In the middle panel of a drone's wing this piece keeps the two spar caps apart and carries the shear between them: up to 200 N at its inner end in a 4 g pull-up, and about 100 N at its outer end. Distances run outward from the panel's inner joint face, and heights from the chord plane. The caps' inner faces lie at +17.7 and -4.5 mm at the joint, and slope evenly to +17.4 and -4.8 mm at 820 mm; a joiner socket fills the space up to 135 mm, and a rib closes it at 715 mm. Three 3 mm ribs cross at 230, 390 and 550 mm, already standing in the lower skin and slotted from the top down to +6.6 mm. Yearly need: 300.

A web this long and lightly loaded suits 3 mm birch plywood, which glues well to caps and ribs and can be laser-cut to its slight slope without tooling. It fills the space from 135 to 715 mm, 580 mm long and 22.2 mm high, so its long edges bond to both caps.

The ribs are already in place, so the web has to come down over them. Three slots, 3.3 mm wide, open downward and run to just above half height, and each locks into a rib's upper slot.

The slots are the weak sections, with 10.9 mm of wood left above them. At the first one about 185 N gives a peak of 1.5 x 185 / (3 x 10.9) = 8.5 MPa, as in any rectangular section, against roughly 9 MPa for birch ply: the wood alone holds, but with only about 6% to spare. The glued rib gives some of the lost section back.

The part in CadQuery (millimetres):

```python
"""Mid spar web."""

import math
import cadquery as cq

LOWER, UPPER = -1, 1
BOND = 0.08  # glue line
PLAY = 0.3  # across a seat that is sintered or cut by laser
CENTRE_HALF = 525
MID_LONG = 820
CHORD, NOSE_X, TIP_CHORD = 238, -82, 222
TRAIL_X = NOSE_X + CHORD
WING_FOIL = {UPPER: (0.19, 0.27, 0.2), LOWER: (0.1, 0.07, 0.06)}  # class-shape weights, 12% thick
EDGE = 0.6  # half the trailing edge
WING_SKIN = 1.0
CAP_T = 2
CENTRE_CAP, MID_CAP = (18, 15), (18, 7)  # widths, inboard and outboard
PLY = 3  # ribs and webs
MID_RIBS = (230, 390, 550)
MAIN_SOCKET, TIP_SOCKET = (22, 135), (10, 105)  # height, length


def centre_station(y):
    """Leading edge, trailing edge, and the chord that sets the thickness."""
    return NOSE_X, TRAIL_X, CHORD


def mid_station(y):
    return NOSE_X + (CHORD - TIP_CHORD) * y / MID_LONG, TRAIL_X, CHORD


def foil_point(station, y, face, s, inset=0):
    """x, z on the upper or lower face at a fraction s of the chord, inset along its normal."""
    nose, tail, depth = station(y)
    a, b, c = WING_FOIL[face]
    high = lambda u: depth * math.sqrt(u) * (1 - u) * (a * (1 - u) ** 2 + 2 * b * u * (1 - u) + c * u * u) + EDGE * u
    before, after = max(s - 0.012, 0), s + 0.012
    slope = math.atan2(high(after) - high(before), (after - before) * (tail - nose))
    return nose + s * (tail - nose) + inset * math.sin(slope), face * (high(s) - inset * math.cos(slope))


def level(station, y, face, x, inset=0):
    """Height of that face, or of a surface inset from it, at x."""
    low, high = 0, 1
    for _ in range(30):
        s = (low + high) / 2
        low, high = (s, high) if foil_point(station, y, face, s, inset)[0] < x else (low, s)
    return foil_point(station, y, face, s, inset)[1]


def cap_width(station, y):
    inboard, outboard = CENTRE_CAP if station is centre_station else MID_CAP
    return inboard + (outboard - inboard) * abs(y) / (CENTRE_HALF if station is centre_station else MID_LONG)


def cap_level(station, y, face):
    """Height of a spar cap's inner face: level in the centre panel, a straight slope in the middle panels."""
    ends = [
        face * (min(abs(level(station, v, face, k * cap_width(station, v) / 2, WING_SKIN + 0.01)) for k in (-1, 1)) - CAP_T)
        for v in (0, MID_LONG * (station is mid_station))
    ]
    return ends[0] + (ends[1] - ends[0]) * y / MID_LONG


SOCKET_Z = round((cap_level(centre_station, 0, UPPER) + cap_level(centre_station, 0, LOWER)) / 2, 2)

y0, y1 = MAIN_SOCKET[1], MID_LONG - TIP_SOCKET[1]
outline = [
    (y, cap_level(mid_station, y, face) - face * 0.02)
    for y, face in ((y0, LOWER), (y1, LOWER), (y1, UPPER), (y0, UPPER))
]
laps = (
    cq.Workplane("YZ")
    .pushPoints([(y, SOCKET_Z - 10 + BOND) for y in MID_RIBS])
    .rect(PLY + PLAY, 20)
    .extrude(PLY, both=True)
)
web = cq.Workplane("YZ").polyline(outline).close().extrude(PLY / 2, both=True).cut(laps)

result = web
```
